A holding brake grips a friction disc, and this hub passes the torque from the disc to the motor's shaft. The disc must slide along it by a few tenths of a millimetre when the brake opens. Annual quantity: 20,000.

Datum: the shaft's shoulder, z = 0; the brake lies toward +z.
- Shaft: 17.03 mm over 8 mm of length, with a flat 7.57 mm from the axis. Nothing else holds the hub along the shaft.
- Fixed plate: z = 2.4 to 5.6, bore 29 mm.
- Disc: moulded phenolic, z = 5.6 to 8.6, 41.8 mm outside; it rubs outside 33 mm.
- Armature: steel, from z = 8.6. It must never land on the hub, even with worn linings.

Torque reaches 2 N m, either way. Rotational play between hub and disc should stay under 1°. The disc is slipped on blind, from the +z end, while the shaft is turned by hand. It runs dry at up to 6000 rpm.

Blind fitting and a soft disc both ask for many low teeth. A spline of twelve, 27 mm over the tips and 23.5 at the root, passes the plate's bore with 1 mm all round. At 12.6 mm radius 2 N m is 160 N, or 13 N a tooth, which moulded phenolic can bear.

The teeth are 3.2 mm wide; 0.15 mm of play in the disc's spline is then 0.7°. Their rear ends are bevelled over 0.5 mm on tips and flanks, so they find the disc as the shaft turns.

The profile is the same along the hub, which suits pressing and sintering. The bore is sized by a broach to 17 mm, 0.03 tight on the shaft, since only that fit keeps the hub on its shoulder. A flat at 7.6 mm drives it.

At 8 mm long the hub ends 0.6 mm short of the armature, which leaves room for wear and tolerances.

The part in build123d (millimetres):

```python
"""Brake hub. The rear ends of its teeth are bevelled on tips and flanks, and lead into the disc."""

from build123d import *

SPLINES = 12
SPLINE_OD = 27
SPLINE_ROOT = 23.5
SPLINE_WIDE = 3.2
HUB_LEAD_IN = 0.8
HUB_BEVEL_LONG = 0.5
PUNCH_LAND = 0.15
HUB_LONG = 8
HUB_BORE = 17
HUB_FLAT = 7.6


def spline_outline(wider=0.0, higher=0.0):
    with BuildSketch() as flat:
        with PolarLocations(0, SPLINES):
            Rectangle(SPLINE_OD, SPLINE_WIDE + wider, align=(Align.MIN, Align.CENTER))
        Circle(SPLINE_OD / 2 + higher, mode=Mode.INTERSECT)
        Circle(SPLINE_ROOT / 2 + higher)
        fillet(flat.vertices(), 0.4)
    return flat.sketch


def hub_bore():
    with BuildSketch() as flat:
        Circle(HUB_BORE / 2)
        split(bisect_by=Plane.YZ.offset(HUB_FLAT), keep=Keep.BOTTOM)
    return flat.sketch


start = HUB_LONG - HUB_BEVEL_LONG
with BuildPart() as hub:
    extrude(spline_outline(), start)
    loft([Pos(0, 0, z) * spline_outline(-2 * less, -less).face() for z, less in ((start, PUNCH_LAND), (HUB_LONG, HUB_LEAD_IN))], ruled=True)
    extrude(hub_bore(), HUB_LONG, mode=Mode.SUBTRACT)

result = hub.part
```
